Both legs of a walking toy robot hang on this shaft. Positions are from its middle and hold for both ends.
- Gearbox: bosses reach out to 15.5 mm. The left bore is 4.96 mm and grips the shaft; the right one is 5.15 mm.
- Legs: ABS bearings of 5.15 mm bore, from 15.7 to 21.7 and from 43.5 to 49.5 mm. They swing 5° each way, once a second, greased, and are slid on from the ends.
- A plastic cap is then pressed on each end to keep the leg on. Its inner face must stop at 49.8 mm; its blind hole is 4.16 mm wide and 5.2 deep.
- Worst load: 67 N sideways at a boot, 170 mm below the shaft, for 10 s. It may not stay bent.
- 60,000 a year.

The pull at the boot decides everything: 67 x 170 = 11,400 N mm, which the shaft must carry between gearbox and leg. A 5 mm bar has a section modulus of 12.3 mm³, so it sees 930 MPa. Mild steel would bend; boron bolt steel 23MnB4, hardened and tempered to about grade 10.9, just stands it. The bores leave no room for more, so this must be tested.

The shaft is 110 mm long. Each end is reduced to 4.2 mm for the last 5.2 mm, behind a cone 1 mm long. The caps grip this end and bottom on its tip, which sets their inner faces at 49.8 mm. A knurl on the thinner end also passes through the 5.15 mm leg bearings without scraping them: it adds 0.16 mm, which makes 4.36 mm. The program draws the ends smooth, so the drawing must call for the knurl.

Reducing the ends takes off 29% of the area, which a header does in one blow per end without chips. Chamfers of 0.3 mm lead the caps on.

CAD program (build123d, mm):

```python
"""Hip shaft. Its ends are reduced behind a cone, so that their knurls, which are not drawn, pass the legs' bearings."""

from build123d import *

PLAY = 0.3  # between mouldings that move
LEG_X = 32.5
HIP_SHAFT_D = 5
HIP_END_D = 4.2
SHAFT_CHAMFER = 0.3
HIP_CAP_SEAT = 17
HIP_SHOULDER, HIP_END = LEG_X + HIP_CAP_SEAT + PLAY, 5.2


def hip_shaft_profile():
    r, end, edge, tip = HIP_SHAFT_D / 2, HIP_END_D / 2, SHAFT_CHAMFER, HIP_SHOULDER + HIP_END
    half = [(r, HIP_SHOULDER - 1), (end, HIP_SHOULDER), (end, tip - edge), (end - edge, tip), (0, tip)]
    return [*[(x, -z) for x, z in half[::-1]], *half]


with BuildPart() as shaft:
    with BuildSketch(Plane.XZ):
        Polygon(*hip_shaft_profile(), align=None)
    revolve(axis=Axis.Z)

result = shaft.part
```
